In the toggle that closes a circuit breaker's contacts, this link pushes the crossbar's crank with about 1.45 kN and holds it there; 2,000 are needed a year. It joins a 10.94 mm knee pin to a 6 mm crank pin 50 mm away, both greased, between two upper links 6.4 mm apart at the knee and two cranks 7.2 mm apart at the other end. With the knee pin as origin and x toward the crank pin, a steel hub of 21 mm diameter, on a fixed axis, has its centre at (11.2, 16.0) mm when closed, where it must stop the knee, and at (33.0, 11.4) mm after a trip, where it must not touch.

The link is a strut that also serves as a stop, and after a trip a hub stands in the space where a straight shank would be. A flat plate can have any outline, so I laser-cut it from 6 mm wear steel. At 450 HB the bores and the stop face resist wear without hardening, and 2,000 a year do not repay a die.

**Knee eye.** Its radius is 9 mm. The closed hub's centre is 19.5 mm away and its radius 10.5 mm, so the two meet exactly there.

**Shank.** It lies wholly on the side away from the hub, with its near edge at y = −0.5. After a trip the hub reaches down to y = 0.9, which leaves 1.4 mm. A shank centred on the pins would be struck.

**Strength.** The offset bends the shank. Near the crank eye it carries 1450/46 + 1450 × 4.3/59 ≈ 140 MPa, far below this steel's yield.

**Bores.** They are reamed to 11 and 6.05 mm in one jig, to run on their pins.

CAD program (OpenSCAD, mm):

```openscad
// Lower link. Its shank is set aside, to clear the steel hub after a trip.

$fn = 96;

DOWEL = 6;
THICK = 6;
LOWER_LINK = 50;
KNEE_BORE = 11;
EYE_WALL = 3.5;
LOWER_BORES = [KNEE_BORE, DOWEL + 0.05];

length = LOWER_LINK;
t = THICK;
bores = LOWER_BORES;
shank_top = -0.5;
fillet_r = 3;
eps = 0.01;

function eye_radius(d) = round(d) / 2 + EYE_WALL;

// Arc of radius r in the convex corner p, between its neighbours a and b,
// which run counterclockwise.
function rounded(a, p, b, r, steps = 24) =
    let (
        from = atan2(p.y - a.y, p.x - a.x),
        to = atan2(b.y - p.y, b.x - p.x),
        mid = (from + to) / 2,
        centre = p + r / cos((to - from) / 2) * [-sin(mid), cos(mid)]
    )
    [for (i = [0 : steps])
        let (angle = from + (to - from) * i / steps - 90)
        centre + r * [cos(angle), sin(angle)]];

module shank() {
    start = [0, -8.5];
    knee = [length / 2, -12];
    end = [length, -6];
    polygon(concat(
        [start],
        rounded(start, knee, end, 40),
        [end, [length, shank_top], [0, shank_top]]
    ));
}

// Eye at the origin, with a fillet onto the top of a shank that runs along +x.
module eye(d) {
    r = eye_radius(d);
    y = shank_top + fillet_r;
    x = sqrt(pow(r + fillet_r, 2) - y * y);

    circle(r);
    difference() {
        polygon([[0, 0], [x, y], [x, shank_top - 0.5], [0, shank_top - 0.5]]);
        translate([x, y]) circle(fillet_r);
    }
}

difference() {
    linear_extrude(t) {
        shank();
        eye(bores[0]);
        translate([length, 0]) mirror([1, 0]) eye(bores[1]);
    }
    for (i = [0, 1])
        translate([i * length, 0, -eps])
            cylinder(d = bores[i], h = t + 2 * eps);
}
```
